An underwater vehicle carries a lamp inside each side plate, and something must hold it there at a height the customer chooses. The lamp is 44 mm wide and 62 mm high, weighs 0.45 kg and has M3 threads in its top and bottom, 10 mm either side of its axis and 12 mm behind its face; the plate's inner face is 49 mm to the side of that axis and has a vertical row of 4.5 mm holes, 20 mm apart, also 12 mm behind the lamp's face. Hard lifts triple the lamp's weight to 13 N, the water is salt, nothing may stand ahead of the lamp's face, and 60 are wanted a year.

A U of sheet, laser-cut and bent twice, reaches all six screws with one piece. I choose 5052-H32 because it bends without cracking and stands salt water; it is anodised.

The sheet is 2 mm thick and 19 mm wide, so its front edge stays 2.5 mm behind the lamp's face. The arms lie 62 mm apart, flat on the lamp's top and bottom, and each takes two M3 screws. With the lamp between them they act as a stiff frame. Each arm carries half of 13 N over a free length of 37 mm, which bends it by 6.5 x 37 / 2 = 120 N mm, or about 10 MPa.

The web has two M4 holes, 40 mm apart. That is two steps of the plate's row, so the lamp moves up or down in steps of 20 mm. Between web and lamp 25 mm stay free for the nuts.

The part in build123d (millimetres):

```python
"""Lamp bracket. A U round the lamp; its web lies on the side plate at +x. y is up and z forward; the origin is on the lamp's axis, 12 mm behind its face."""

from build123d import *

CLEAR = {2: 2.4, 2.5: 2.9, 3: 3.4, 4: 4.5, 5: 5.5, 6: 6.6}
SIDES = (1, -1)  # above and below the lamp's axis
WIDTH = 400
PLATE = 20
INNER = WIDTH / 2 - PLATE
LAMP_HOLE_PITCH = 20
THRUSTER_X = 131
LAMP = (44, 62)
BRACKET_W = 19
BRACKET_T = 2
BRACKET_REACH = 18
BRACKET_SCREW = 10
DOWN = (Align.CENTER, Align.CENTER, Align.MAX)


def outline(*corners):
    """A face through corners (x, y) or (x, y, radius)."""
    with BuildSketch() as sketch:
        Polygon(*[c[:2] for c in corners], align=None)
        for x, y, radius in (c for c in corners if len(c) > 2):
            fillet(sketch.vertices().sort_by_distance((x, y, 0))[0], radius)
    return sketch.sketch


def bore(d, depth):
    Cylinder(d / 2, depth, align=DOWN, mode=Mode.SUBTRACT)


def facing(origin, way, x_dir=None):
    """A place whose z points that way."""
    return Location(Plane(origin, x_dir=x_dir or ((0, 1, 0) if abs(way[0]) > 0.99 else (1, 0, 0)), z_dir=way))


BRACKET_HALF = LAMP[1] / 2
BRACKET_WEB = INNER - THRUSTER_X

web, out, t = BRACKET_WEB, BRACKET_HALF + BRACKET_T, BRACKET_T
with BuildPart() as bracket:
    extrude(outline((-BRACKET_REACH, -out), (web, -out, 2 * t), (web, out, 2 * t), (-BRACKET_REACH, out), (-BRACKET_REACH, BRACKET_HALF),
                    (web - t, BRACKET_HALF, t), (web - t, -BRACKET_HALF, t), (-BRACKET_REACH, -BRACKET_HALF)), BRACKET_W / 2, both=True)
    with Locations(*[facing((x, out, 0), (0, 1, 0)) for x in (-BRACKET_SCREW, BRACKET_SCREW)]):
        bore(CLEAR[3], 2 * out)
    with Locations(*[facing((web, s * LAMP_HOLE_PITCH, 0), (1, 0, 0)) for s in SIDES]):
        bore(CLEAR[4], t)

result = bracket.part
```
